A hardened steel worm drives this toothed rim at 50:1 in an oil bath, 40 mm from the rim's axis, and 19 N m must pass all day, or 34 N m for 10 seconds, in both directions. The worm has one right-hand start, 17.5 mm pitch diameter, 20 mm over its thread, 3.93 mm lead and 20° flanks, and runs at 1800 rpm; the rim sits on a steel hub with a knurled seat of 42.09 mm, 15 mm long, against a 45 mm collar, and enters the gearbox through a 67 mm bore. The factory makes 10,000 a year and can't cast heavy metals.

The flanks slide at π x 17.5 mm x 30 rev/s = 1.65 m/s on hard steel, so the rim is phosphor bronze. It is cut from continuously cast tube, turned and hobbed on its bore.

- **Teeth:** 50 at module 1.25, for a 62.5 mm pitch diameter, which the centres and the worm demand. At 34 N m the tooth force is 34/0.03125 = 1,090 N.
- **Throat:** the crown is hollowed to wrap the worm, so each tooth touches along a line and not at a point. It is 65 mm across in the middle and 66.25 mm at the edges, which still passes the 67 mm bore.
- **Widths:** the toothed crown is 9.5 mm wide, since the worm curves away beyond that. The body widens to 15 mm at the bore to use the whole seat.
- **Bore:** 42 mm, so the knurl is 0.09 mm tight; 8.7 mm of bronze under the teeth backs the grip. Chamfers of 0.5 mm start the press.

The model, in CadQuery:

```python
"""Worm wheel. The throated teeth wrap the worm and touch it along a line; the rim is pressed on its hub where a foundry would cast it on"""

import math
import cadquery as cq

SIDES = (-1, 1)
LEAD_IN = 0.5
CENTRES, MODULE, TEETH, PRESSURE_ANGLE, BACKLASH = 40, 1.25, 50, 20, 0.08
WHEEL_D, WHEEL_W, RIM_BORE = MODULE * TEETH, 15, 42
WORM_D = 2 * CENTRES - WHEEL_D
WORM_LEAD = math.pi * MODULE
WORM_TIP_D = WORM_D + 2 * MODULE
CROWN_D, CROWN_W, CROWN_EDGE, RIM_BOSS_D = WHEEL_D + 3 * MODULE, 9.5, 0.3, 52  # the flanks bear 280 MPa at 19 N m and 380 at 34, of the bronze's 425 (DIN 3996)
THROAT_R, HOB_R = WORM_D / 2 - MODULE, WORM_TIP_D / 2 + MODULE / 4


def polar(radius, angle):
    return radius * math.cos(math.radians(angle)), radius * math.sin(math.radians(angle))


def half_section(points):
    """An outline of radii and heights, to revolve about z."""
    return cq.Workplane("XZ").polyline(points).close()


RIM_SIDE = [(RIM_BOSS_D / 2, WHEEL_W / 2), ((RIM_BOSS_D + WHEEL_W - CROWN_W) / 2, CROWN_W / 2), (CROWN_D / 2 - CROWN_EDGE, CROWN_W / 2), (CROWN_D / 2, CROWN_W / 2 - CROWN_EDGE)]
RIM_INSIDE = [(RIM_BORE / 2 + LEAD_IN, -WHEEL_W / 2), (RIM_BORE / 2, LEAD_IN - WHEEL_W / 2), (RIM_BORE / 2, WHEEL_W / 2 - LEAD_IN), (RIM_BORE / 2 + LEAD_IN, WHEEL_W / 2)]


def gap_root(z):
    """The radius down to which the hob cuts, at that height above the wheel's middle."""
    return CENTRES - math.sqrt(HOB_R**2 - z**2)


def gap_flank(radius, z, side):
    """The angle from a tooth gap's middle to its flank: as far as the hob's thread sweeps while it rolls on the pitch circle."""
    pitch_r, angles = WHEEL_D / 2, []
    for r in (HOB_R - k * MODULE / 20 for k in range(60)):
        reach = CENTRES - math.sqrt(r**2 - z**2)
        if reach <= radius:
            flank = (WORM_LEAD / 2 + BACKLASH) / 2 - (r - WORM_D / 2) * math.tan(math.radians(PRESSURE_ANGLE))
            lead, run = MODULE / 2 * math.asin(z / r), math.sqrt(radius**2 - reach**2)
            angles.append((flank + side * lead) / pitch_r + abs(math.atan2(run, reach) - run / pitch_r))
    return side * math.degrees(max(angles))


sections = []
for z in (k * (CROWN_W / 2 + 0.2) / 3 for k in range(-3, 4)):
    radii = [gap_root(z) + (CROWN_D / 2 + 0.2 - gap_root(z)) * (k / 4) ** 1.5 for k in range(5)]
    left, right = ([polar(r, gap_flank(r, z, s)) for r in radii] for s in SIDES)
    section = (
        cq.Workplane("XY", origin=(0, 0, z))
        .spline(left)
        .lineTo(*right[-1])
        .spline(right[-2::-1], includeCurrent=True)
        .close()
    )
    sections.append(section.val())
gap = cq.Solid.makeLoft(sections)
gaps = cq.Compound.makeCompound(
    [gap.moved(cq.Location(cq.Vector(0, 0, 0), cq.Vector(0, 0, 1), (k + 0.5) * 360 / TEETH)) for k in range(TEETH)]
)

wheel = (
    half_section([*[(r, -z) for r, z in RIM_SIDE], *RIM_SIDE[::-1], *RIM_INSIDE[::-1]])
    .revolve(360, (0, 0, 0), (0, 1, 0))
    .cut(cq.Solid.makeTorus(CENTRES, THROAT_R))
    .cut(gaps)
)

result = wheel
```
